This frame carries a rotary evaporator's hollow hub, motor and glass, 100 N at most, on a tilt pivot under covers; we need 2,000 a year. From the crossing of glass and pivot axes, two 55 × 13 mm bearings start at −26 and −3 mm along the glass axis (plus toward the flask), a seal flange with three M4 screws on a 73 mm circle closes the end at −28 mm, and the pivot's 17.8 mm spigot and three M5 screws on a 27 mm circle meet it 168 mm out. The 42 mm motor (22 mm pilot, M3 screws on a 31 mm square) seats at 10 mm, 111.2 mm out, and slides ±2 mm to tension its belt; from below come two M4 cover screws, 64 and 146 mm out, and a 6 mm pin that locks the hub at −8 mm.

Bearings, motor and pivot must keep their places to each other, so one part holds them all. At 2,000 a year it is die-cast in A380 and machined only at seats, faces and holes.

The arm is an open channel, 54 mm wide and 35 mm deep, with a 4 mm floor for the motor and side walls of about 3 mm. If all 100 N hung at the glass axis, the moment at the pivot would be 16.8 N·m. With the head level, the two walls alone carry that with 16,800 / (50 × 93) = 3.6 MPa.

Both bearings share one 55.02 mm bore, cut in one set-up, so they line up. Their outer rings slide in by hand and are held with retaining compound; a 48 mm opening leaves a shoulder for the front one. The motor's holes are slots 4 mm longer than they are wide, for the belt. A core behind each flange thread takes out the thick metal. In the channel, floor, walls and bosses meet in radii of 1 mm or more, as sharp inner edges would wear the die and invite cracks; the motor seats over 1 mm clear of them. Outside the channel, the round wall about the bearings still meets the arm and the flange bosses in sharp inner edges; they must get such radii too before the die is cut. Cover screws and locking pin get flat machined seats underneath.

CAD program (build123d, mm):

```python
"""Drive housing. Its origin is where glass and pivot axes cross; z runs along the glass toward the flask, y out to the pivot, x down."""

from math import acos, cos, degrees, radians, sin, tan
from build123d import *

PIVOT_Y = 168
PIVOT_SCREW_R = 13.5
SPIGOT_D = 18
COVER_MOUNTS, MOUNT_SEAT = [(0, 64), (0, 146)], 26.3  # two screws hold the lower cover on the drive housing
BEARING_D = 55
BEARING_SEAT = BEARING_D + 0.02
FLOOR, HOUSING_ENDS, FLANGE_SCREW_R, MOTOR_HOLES = 10, (-28, 14), 36.5, 31
MOTOR_Y = 111.2
BELT_TAKE_UP = 2  # the motor slides this far each way in slots: in to fit the belt, out to tension it
LOCK_AT = -8
LOCK_D = 6
LOCK_SEATS = (31, 42, 43.5)
TO_X = Rot(Y=90)
TO_Y = Rot(X=-90)
FROM_X = Rot(Y=-90)
HERE = Location()
CUT = Mode.SUBTRACT


def outline(points):
    """A face through points (x, y). Two more numbers: reached by an arc through them. One more: the corner's radius."""
    with BuildSketch() as sketch:
        with BuildLine():
            for a, b in zip(points[-1:] + points, points):
                if len(b) > 3:
                    ThreePointArc(a[:2], b[2:4], b[:2])
                else:
                    Line(a[:2], b[:2])
        make_face()
        for p in points:
            if len(p) % 2:
                fillet(sketch.vertices().sort_by_distance((*p[:2], 0))[0], p[-1])
    return sketch.face()


def turned(points, at=HERE, mode=Mode.ADD):
    """Revolves a section of (radius, height)."""
    add(at * Solid.revolve(Plane.XZ * outline(points), 360, Axis.Z), mode=mode)


def filled(profile):
    """A profile closed to its axis."""
    return [(0, profile[0][1])] * bool(profile[0][0]) + profile + [(0, profile[-1][1])] * bool(profile[-1][0])


def rod(d, start, end, at=HERE, mode=Mode.ADD, draft=0):
    """A round boss or hole, d across at its start and narrowing by the draft."""
    turned([(0, start), (d / 2, start), (d / 2 - abs(end - start) * tan(radians(draft)), end), (0, end)], at, mode)


def prism(face, start, end, at=HERE, mode=Mode.ADD, draft=0):
    """Extrudes a face from one height to another, narrowing by the draft."""
    way = (0, 0, abs(end - start))
    solid = Solid.extrude_taper(face, way, draft) if draft else Solid.extrude(face, way)
    add(at * Pos(Z=start) * (solid if end > start else solid.mirror(Plane.XY)), mode=mode)


def polar(r, angle):
    return r * cos(radians(angle)), r * sin(radians(angle))


def circle_of(r, count, start=0):
    return [polar(r, start + 360 * k / count) for k in range(count)]


def square_of(side):
    return [(x * side / 2, y * side / 2) for x in (-1, 1) for y in (-1, 1)]


def egg(r0, r1, span):
    """The hull of a circle at the origin and another further along x."""
    angle = degrees(acos((r0 - r1) / span))
    (x0, y0), (x1, y1) = polar(r0, angle), polar(r1, angle)
    return outline([(x0, y0), (x0, -y0, -r0, 0), (span + x1, -y1), (span + x1, y1, span + r1, 0)])


def moved(points, by):
    return [(x + by[0], y + by[1]) for x, y in points]


PIVOT_SCREWS = circle_of(PIVOT_SCREW_R, 3, 180)
FLANGE_SCREWS = circle_of(FLANGE_SCREW_R, 3, 90)
MOTOR_SCREWS = moved(square_of(MOTOR_HOLES), (0, MOTOR_Y))
ARM_HALF, ARM_EDGE, MOTOR_PILOT, SEAT_LEAD, SPOT_FACE, EAR = 27, -21, 22.5, 0.6, 13, 4.8


def channel_plan(inset):
    """The channel's outline, round the flange boss and the cover screws' bosses. The inset, for draft, keeps the centres of its corners."""
    side, ear, r, end = ARM_HALF - 3 - inset, EAR + inset, BEARING_D / 2 + 5 + inset, PIVOT_Y - 5.5 - inset
    foot, root = (polar(r, degrees(acos(x / r)))[1] for x in (side, ear))
    tip, hollow, more = FLANGE_SCREW_R + ear, 2.5 - inset, inset * tan(radians(22.5))
    mounts = [at for _, y in COVER_MOUNTS for at in ((side, y - 7 - more, hollow), (side - 3, y - 4 - more, 2 + inset),
                                                     (side - 3, y + 4 + more, 2 + inset), (side, y + 7 + more, hollow))]
    return outline([(-side, foot, hollow), (-ear, root, *polar(r, 120), hollow), (-ear, tip, 4 + inset), (ear, tip, 4 + inset), (ear, root, hollow),
                    (side, foot, *polar(r, 60), hollow), *mounts, (side, end, 3 - inset), (-side, end, 3 - inset)])


def housing_casting(stock=0.5):
    mouth, back = HOUSING_ENDS
    with BuildPart() as p:
        prism(outline([(-ARM_HALF, 0), (ARM_HALF, 0), (ARM_HALF, PIVOT_Y + 1, 4), (-ARM_HALF, PIVOT_Y + 1, 4)]), back, ARM_EDGE, draft=1)
        rod(BEARING_D + 10, back, mouth - stock, draft=1)
        with BuildPart(mode=CUT) as channel:  # one radius rounds its whole floor
            loft([Pos(Z=z) * channel_plan((z - ARM_EDGE) * tan(radians(1.2))) for z in (ARM_EDGE, FLOOR)], ruled=True)
            fillet(channel.faces().sort_by(Axis.Z)[-1].edges(), 1)
        for d, places in ((MOTOR_PILOT, [(0, MOTOR_Y)]), (3.4, MOTOR_SCREWS)):
            for at in places:
                prism(egg(d / 2 + 0.25, d / 2 + 0.25, 2 * BELT_TAKE_UP), FLOOR, back, Pos(at) * Rot(Z=90) * Pos(X=-BELT_TAKE_UP), CUT, 3.5)
        with PolarLocations(0, 3, 90):
            prism(egg(5.5, EAR, FLANGE_SCREW_R), back, mouth - stock, draft=1)
            rod(5, back, mouth + 17, Pos(FLANGE_SCREW_R - 3.5, 0), CUT, 1.5)
        rod(BEARING_D - 0.8, mouth - stock, FLOOR - stock, mode=CUT, draft=1)
        rod(48, FLOOR - stock, back, mode=CUT, draft=3)
    return p.part


mouth, back = HOUSING_ENDS
with BuildPart() as p:
    add(housing_casting())
    split(bisect_by=Plane.XY.offset(mouth))
    split(bisect_by=Plane.XZ.offset(-PIVOT_Y))
    rod(BEARING_SEAT, mouth, FLOOR, mode=CUT)
    rod(BEARING_SEAT + 2 * SEAT_LEAD, mouth, mouth + 2, mode=CUT, draft=45)
    with Locations(*FLANGE_SCREWS):
        rod(4, mouth, mouth + 12, mode=CUT)
    for d, seat, (z, y) in [(LOCK_D, LOCK_SEATS[0], (LOCK_AT, 0))] + [(4, MOUNT_SEAT, at) for at in COVER_MOUNTS]:
        turned(filled([(d / 2, 18), (d / 2, seat), (SPOT_FACE / 2, seat), (SPOT_FACE / 2, 35)]), Pos(0, y, z) * TO_X, CUT)
    for d, at in [(SPIGOT_D, (0, 0))] + [(5, at) for at in PIVOT_SCREWS]:
        rod(d, PIVOT_Y - 8, PIVOT_Y, FROM_X * TO_Y * Pos(at), CUT)

result = p.part
```
